One of our two drum pumps has to stand 73 mm above the adapter in its drum's lid, and this part fills the gap.

Datum is the adapter's top face, a flat ring 58 mm outside. The pump's suction tube, 42 mm in diameter, comes down through the middle into the adapter, which clamps it and so keeps the pump upright. The pump's flat foot is 62 mm across and rests on this part at 73 mm.

The pump weighs about 90 N, and its hose may tug sideways with 50 N, 31 mm above the pump's foot. The part stays on the tube when somebody lifts the pump out by hand to change drums, so keep it light. Ink drips on it and gets wiped away. 40 a year.

A tube round a tube is enough here, with one set screw to hold it. I turn it from 304 hollow bar in two set-ups, drill and tap the head in a third, clear the burr from the bore and passivate it, because ink will sit on it.

The 42.5 mm bore slides along the suction tube with 0.25 mm all round, so the part centres itself. The bore alone wouldn't keep it on the tube, though: when the pump is lifted out, the part's 0.55 kg could slide down and drop off the tube's end. So the head has one M6 hole tapped through its 7.75 mm wall, 65 mm above the datum, for a stainless flat-point set screw M6 x 8. It is set with threadlocker and tightened on the tube to 1 N m, with the part against the pump's foot. That presses with about 800 N, so friction holds some 80 N, against the part's weight of 5.4 N. The screw draws the part 0.25 mm off centre, which does no harm, and ends 0.25 mm under the surface, clear of the cloth.

Both ends want area and the middle doesn't. The foot is 60 mm in diameter and covers the adapter's ring; the head is 58 mm under the pump. Between them I turn a waist of 52 mm, which takes off about 0.2 kg that somebody would otherwise lift. The remaining wall is 4.75 mm. Even if the clamp gave no help, the hose's 50 N × 104 mm would put under 1 MPa into it.

Small cones lead into the waist, so no sharp corner holds ink. Only the set screw's socket can keep a drop.

The model, in FreeCAD:

```python
"""Pump riser."""

import FreeCAD as App
import Part
from FreeCAD import Vector

RISER_H = 73
SUCTION_D = 42
RISER_WAIST = (12, RISER_H - 15)
SET_SCREW_DRILL, SET_SCREW_Z = 5, 65  # tapped M6 through the head's wall


def turned(corners):
    """Revolves corners (r, z) about z."""
    points = [Vector(r, 0, z) for r, z in corners]
    profile = Part.Face(Part.makePolygon(points + points[:1]))
    return profile.revolve(Vector(0, 0, 0), Vector(0, 0, 1), 360)


bore = SUCTION_D / 2 + 0.25
riser = turned([
    (bore, 0),
    (29, 0),
    (30, 1),
    (30, RISER_WAIST[0]),
    (26, RISER_WAIST[0] + 4),
    (26, RISER_WAIST[1] - 3),
    (29, RISER_WAIST[1]),
    (29, RISER_H - 1),
    (28, RISER_H),
    (bore, RISER_H),
])
# the set screw keeps the part on the suction tube
riser = riser.cut(Part.makeCylinder(SET_SCREW_DRILL / 2, 30, Vector(0, 0, SET_SCREW_Z), Vector(1, 0, 0)))

result = riser
Part.show(result)
```
